Background: the last reducer of a robot arm stands out in front of the wrist. This ring covers it, and its screws clamp it down. Datum: wrist centre, z along the tool axis.
- Reducer housing: flange 60 across up to z = 47.5, then a nose of 55.96 up to z = 67.5; six clearance holes for M3 on a 51 circle run through it
- Behind it: M3 threads, 5 deep, from z = 43 down
- Turning inside the ring: the tool flange, 40 across, from z = 68 to its face at z = 80, which must stand clear in front
- 23 N m peak between reducer and wrist
- Coolant, chips and knocks from tools; seen by every user
- 400 a year

The ring is the part most exposed to tools and coolant, where paint would soon chip. I turn it from 303 stainless and polish it.

It slides over the reducer's nose with a 56 bore and bottoms on the nose's face at z = 67.5. Below, it stops at z = 48, half a millimetre above the reducer's flange, so the clamping force goes through one face only.

Six M3 × 35 pass through ring and reducer into the wrist. Their heads sit 4.5 deep, over 6 mm of metal. For 23 N m they need 23 / (0.0255 × 0.15 × 6) = 1.0 kN each, which an M3 gives.

The front bore of 41 leaves the tool flange 0.5 mm all round. The ring ends at z = 78, so the tool face stands 2 mm proud. The outside steps from 59 to 62 and 63, with four flats 60 apart and four dimples.

The model, in build123d:

```python
"""Flange ring."""

import math
from functools import cache
from typing import NamedTuple
from build123d import *

class Holes(NamedTuple):
    """Like holes. Each place lies where the head bears or the thread starts, with its z out of the metal."""
    at: list
    d: float
    depth: float
    kind: str = "drill"  # drill, ream or tap
    blind: bool = False
    head: tuple = ()  # diameter and height of a counterbore above the place
    sink: float = 0  # diameter of a countersink


class Round(NamedTuple):
    """A turned shape that begins at z = start: (diameter, z where it ends) outside and inside."""
    start: float
    outside: tuple
    inside: tuple = ()
    lead: float = 0.4
    groove: tuple = ()  # root diameter, from z, to z


class Cup(NamedTuple):
    """A strain-wave unit with a cup flexspline: input face at z = 0, output face at z = length."""
    d: float
    flange: float
    nose_d: float
    length: float
    pilot: tuple  # diameter, depth
    ring: tuple  # bolt circle, count, screw, tapped depth (0: through holes)
    out_d: float
    out: tuple  # bolt circle, count, screw, tapped depth
    cup: tuple  # diameter, z of its floor
    race: tuple  # diameter, from z, to z
    shaft_d: float
    hub: tuple  # from z, to z
    cam: tuple
    proud: float  # how far the output stands beyond the housing, as a pilot
    dish: tuple = ()  # diameter and z of the wave generator's hollow, in which the shaft seal lies


def facing(way, x=0.0, y=0.0, z=0.0):
    """A place whose z points along an axis of the link."""
    z_dir = tuple((1 if way[0] == "+" else -1) * (axis == way[1]) for axis in "xyz")
    return Plane((x, y, z), x_dir=(0, 0, 1) if way[1] == "x" else (1, 0, 0), z_dir=z_dir).location


def up(z):
    return Pos(0, 0, z)


def circle(at, d, count, first=0.0):
    """Places evenly spaced on a bolt circle."""
    return [at * Rot(0, 0, first + k * 360 / count) * Pos(d / 2, 0, 0) for k in range(count)]


PITCH = {3: 0.5, 4: 0.7, 5: 0.8, 6: 1, 8: 1.25, 10: 1.5}  # ISO 261 coarse
TAP_DRILL = {3: 2.5, 4: 3.3, 5: 4.2, 6: 5, 8: 6.8, 10: 8.5}
CLEAR = {3: 3.4, 4: 4.5, 5: 5.5, 6: 6.6, 8: 9}  # ISO 273 medium
DRILL_POINT = 118
SLIP = 0.04
J6_UNIT = Cup(60, 4.5, 56 - SLIP, 27.5, (46, 1), (51, 6, 3, 0), 31, (22, 8, 3, 7), (43, 13.5), (46, 13.5, 22), 8, (-1, 7.2), (1.2, 7.2), 3)
J6_X = 43
CARRIER_END = 46
FLANGE_RING = Round(CARRIER_END + 2, ((59, 51), (62, 71), (63, 78)), ((J6_UNIT.nose_d + SLIP, J6_X + J6_UNIT.length - J6_UNIT.proud), (41, 78)), 0.5)
RING_HOLES = Holes(circle(up(73.5), *J6_UNIT.ring[:2]), CLEAR[3], 6, head=(6, 4.5))
RING_FLAT, RING_FLAT_Z = 30, (51, 71)
RING_MARKS = Holes([Rot(0, 0, 45 + 90 * k) * facing("+x", 31.5, 0, 74.5) for k in range(4)], 3, 1.5, blind=True)


def polygon(points, radius=0.0):
    with BuildSketch() as sketch:
        with BuildLine():
            Polyline(*points, close=True)
        make_face()
        if radius:
            fillet(sketch.vertices(), radius)
    return sketch.sketch


def spun(points):
    """The solid that a half section of (radius, z) sweeps about z."""
    with BuildPart() as part:
        revolve(Plane.XZ * polygon(points), Axis.Z)
    return part.part


def contour(shape, inside=False):
    """The (radius, z) points along one side of a turned shape, with a lead-in on every outer corner."""
    steps, way = (shape.inside, -1) if inside else (shape.outside, 1)
    points, z = [], shape.start
    for k, (d, end) in enumerate(steps):
        drops = [way * (d - steps[n][0]) / 2 if 0 <= n < len(steps) else math.inf for n in (k - 1, k + 1)]
        first, last = (max(0, min(shape.lead, drop * 0.6)) if d else 0 for drop in drops)
        points += [(d / 2 - way * first, z), (d / 2, z + first)] if first else [(d / 2, z)]
        points += [(d / 2, end - last), (d / 2 - way * last, end)] if last else [(d / 2, end)]
        z = end
    return points


def turn(shape):
    """Revolves a turned shape into the part being built."""
    inner = contour(shape, True) if shape.inside else [(0, shape.start), (0, shape.outside[-1][1])]
    revolve(Plane.XZ * polygon(contour(shape) + inner[::-1]), Axis.Z)
    if shape.groove:
        root, z0, z1 = shape.groove
        revolve(Plane.XZ * polygon([(root / 2, z0), (root / 2 + 2, z0), (root / 2 + 2, z1), (root / 2, z1)]), Axis.Z, mode=Mode.SUBTRACT)


def drilled_depth(holes):
    """How deep the drill's full diameter goes: a tap and a reamer need room under their tips."""
    return holes.depth + holes.blind * {"drill": 0, "ream": 1, "tap": 3 * PITCH.get(holes.d, 0)}[holes.kind]


def drill_size(holes):
    return {"drill": holes.d, "ream": holes.d - 0.2, "tap": TAP_DRILL.get(holes.d)}[holes.kind]


def drill(*patterns):
    """Cuts patterns of holes in the part being built."""
    tools = []
    for holes in patterns:
        r, core, deep = holes.d / 2, drill_size(holes) / 2, drilled_depth(holes)
        if holes.head:
            points = [(0, holes.head[1]), (holes.head[0] / 2, holes.head[1]), (holes.head[0] / 2, 0), (r, 0)]
        else:
            points = [(0, 0), (holes.sink / 2, 0), (r, r - holes.sink / 2)] if holes.sink else [(0, 0), (r, 0)]
        points.append((r, -holes.depth))
        if deep > holes.depth:
            points += [(core, -holes.depth), (core, -deep)]
        tool = spun(points + [(0, -deep - holes.blind * core / math.tan(math.radians(DRILL_POINT / 2)))])
        tools += [at * tool for at in holes.at]
    add(tools, mode=Mode.SUBTRACT)


@cache
def make_flange_ring():
    with BuildPart() as part:
        turn(FLANGE_RING)
        with Locations(*circle(up(sum(RING_FLAT_Z) / 2), 2 * RING_FLAT, 4)):
            Box(5, 30, RING_FLAT_Z[1] - RING_FLAT_Z[0], align=(Align.MIN, Align.CENTER, Align.CENTER), mode=Mode.SUBTRACT)
        drill(RING_HOLES, RING_MARKS)
    return part.part


result = make_flange_ring()
```
